- This part carries the front of a ladle pallet in a tilting cradle. Two share the work; 12 a year are needed.
- The pallet rolls in horizontally on two box runners, 203 x 102 outside with 6.35 walls, open at the front.
- Datum: u forward from the runner's open end, w up from its sole.
- The cradle's cross beam lies above and ahead: its flat underside is at w 198, from u 4 to u 106.
- As it rolls in, the pallet may stand about 2 mm off its nominal height. The cradle then rises and takes the weight.
- Load: 7 kN downward from the runner's upper wall, anywhere on the bearing length.
- Splashes of iron and scale; no lubrication.

The runner is already a socket, so a hook-shaped plate that hangs from the beam and points into it needs no moving part. I flame-cut it from 38 mm S355 plate and weld it to the beam's flat.

It reaches 150 into the runner. It stands 2.5 under the upper wall and 5 over the lower one, so a pallet that rolls in slightly low or high still enters. The tip tapers by 20 above and below over its last 50 to find the opening.

With 7 kN at the far end of the flat, 100 inside the runner, the upright neck of 96 x 38 bends with about 19 MPa, and direct pull adds 2. That leaves room for knocks from a rolling ladle. The plate is far narrower than the runner and does not guide it sideways. The lower front corner is cut off at 50 x 50.

The model, in build123d:

```python
"""Tongue. x runs forward from the pallet's middle, so x = u + 530; y = w."""

from build123d import *

T6 = 6.35
T13 = 12.7
T38 = 38.1
CRADLE_BEAM = (152.4, 254, T13)
RUNNER = (203.2, 101.6, T6)
BEAM_V = 585
BEAM_W = 325
POST_V = (BEAM_V - CRADLE_BEAM[0] / 2, BEAM_V + CRADLE_BEAM[0] / 2)
TONGUE_TIP, TONGUE_LEAD = 380, 50
PALLET_PLAY = 2.5
PALLET_L = 1060


def outline(points, mode=Mode.ADD):
    """A polygon in the open sketch, whichever way round its corners run."""
    area = sum(a[0] * b[1] - a[1] * b[0] for a, b in zip(points, [*points[1:], points[0]]))
    Polygon(*(points if area > 0 else points[::-1]), align=None, mode=mode)


BEAM_CORNER = 2 * CRADLE_BEAM[2]

root, neck, heel = BEAM_W - CRADLE_BEAM[1] / 2, PALLET_L / 2 + 10, POST_V[1] - BEAM_CORNER
low, high = RUNNER[2] + 2 * PALLET_PLAY, RUNNER[1] - RUNNER[2] - PALLET_PLAY
with BuildPart() as tongue:
    with BuildSketch():
        outline([(neck, root), (heel, root), (heel, low + 50), (heel - 50, low), (TONGUE_TIP + TONGUE_LEAD, low), (TONGUE_TIP, low + 20), (TONGUE_TIP, high - 20), (TONGUE_TIP + TONGUE_LEAD, high), (neck, high)])
    extrude(amount=T38)

result = tongue.part
```
